A robot arm shows its state by a band of coloured light round its foot. This part is the window over the LED strip.

Heights count upward from a flat ledge on the foot.
- The ledge runs from Ø172 to Ø178. A Ø172 neck rises from it.
- The strip lies in a groove in the neck, from 2 to 10 mm high. Its face is at Ø171.2 and shines outward. It is a dotless COB strip, without separate LEDs to see.
- A rubber band, about Ø177, begins 12.1 mm up and is fitted after the window.
- The window goes on from above, over the neck, and may reach Ø182.
- The light must look even all round, without visible points.
- IP65: no water may reach the strip. People wipe and knock the window.
- 2,000 a year.

An unbroken ring needs no joints to seal, and the open neck lets it slide on from above. I mould it in diffusing polycarbonate, which spreads the light and takes knocks.

The ring is 12.1 mm high and fills the space from ledge to band. Its foot is Ø178 outside, level with the ledge's edge. The wall is 2.35 mm at the bottom and 2.2 at the top.

Both faces lean inward toward the top, the outside by 0.3 mm and the bore by 0.15. The ring therefore leaves the cavity and the core without slides. The bore clears the neck by 0.5 to 0.65 mm on the radius, which leaves room for clear sealant along both edges. That sealant both holds the ring and keeps water out, so the ring needs no screws or clips to interrupt the light.

The part in OpenSCAD (millimetres):

```openscad
// Light ring.

$fn = 360;

SHOULDER_HEIGHT = 236.3;
SEAM_GAP = 1;
BAND_LIP = 0.8;

// Along a drive, z = 0 is the housing's mouth and +z points into the housing.
r = 88;  // outside of the housing
rim = 5;  // the gear's bright flange between housing and band
band = [15, 2];  // width, thickness

collar = band[0] - BAND_LIP;
neck = r - band[1];
z_out = -rim - SEAM_GAP;

main = 127;
FOOT_CONE = 77;
FOOT_TOP = SHOULDER_HEIGHT - main + z_out;
LIGHT_RING_R = 89;

module light_ring_section() {
    height = FOOT_TOP - collar - FOOT_CONE;
    polygon([
        [neck + 0.65, 0],
        [LIGHT_RING_R, 0],
        [LIGHT_RING_R - 0.3, height],
        [neck + 0.5, height]
    ]);
}

rotate_extrude() light_ring_section();
```
